- One sheet of the outer ring that closes the magnetic circuit round a motor's twelve teeth.
- The ring is 30.1 mm long; 100,000 rings a year.
- Datum: the motor's axis.
- Inside: a star of twelve teeth at 30°, each 3.2 mm wide, with flat ends 17.085 mm from the axis and corners rounded to 0.2 mm. Any air at those ends costs torque.
- Between the teeth, finished coils reach 16.59 mm from the axis. The ring slides over them lengthwise.
- Outside: a housing bore of 37 mm, thin-walled, which must not be stretched.
- The flux alternates at 250 Hz in steady duty and at up to 500 Hz.

At 250 to 500 Hz the iron must be thin and low in loss, so each sheet is 0.35 mm M270-35A. A ring takes 86, and 8.6 million a year mean stamping, with the notched bore and the rim cut together so that they stay concentric.

The bore is 33.4 mm, which passes the coils by 0.11 mm. Twelve notches, 3.24 wide, seat the teeth with 0.02 mm on each flank. Their floors lie at 17.07 mm, 0.015 inside the teeth's ends, so the ring goes on hot and closes the gap: 140 K opens it by 0.057 mm across, against 0.03 of tightness.

A tooth's flux splits into two halves of 1.6 mm. The ring has 1.78 mm between the notches and 1.4 mm behind them. That is enough, since behind a notch the flux is still gathering from the tooth's end: only at the notch's edges is it denser than in the tooth, by about a tenth. The rim is cut to 36.97 mm, 0.03 mm under the housing's bore. Ring and star share the 0.03 mm of tightness about equally, so the shrunk ring's rim grows by some 0.015 mm and leaves roughly 0.015 mm across for adhesive. Notch corners have 0.2 mm radii for the die.

CAD program (CadQuery, mm):

```python
"""Yoke lamination."""

import cadquery as cq

SLOTS = 12
SHEET_T = 0.35  # with its bonding varnish
STATOR_D = 37
STATOR_PLAY = 0.03  # for the adhesive, which holds hot and cold and spares the housing's thin webs a shrink fit
YOKE_BORE = 33.4
TOOTH_W = 3.2
TOOTH_SEAT_R = 17.07
TOOTH_PLAY = 0.02  # on each flank of a tooth in its seat
DIE_R = 0.2

# seats the teeth's ends
seats = (
    cq.Workplane("XY")
    .polarArray(TOOTH_SEAT_R - 1, 0, 360, SLOTS)
    .rect(2, TOOTH_W + 2 * TOOTH_PLAY)
    .extrude(SHEET_T)
    .edges("|Z")
    .fillet(DIE_R)
)

lamination = (
    cq.Workplane("XY")
    .circle((STATOR_D - STATOR_PLAY) / 2)
    .circle(YOKE_BORE / 2)
    .extrude(SHEET_T)
    .cut(seats)
)

result = lamination
```
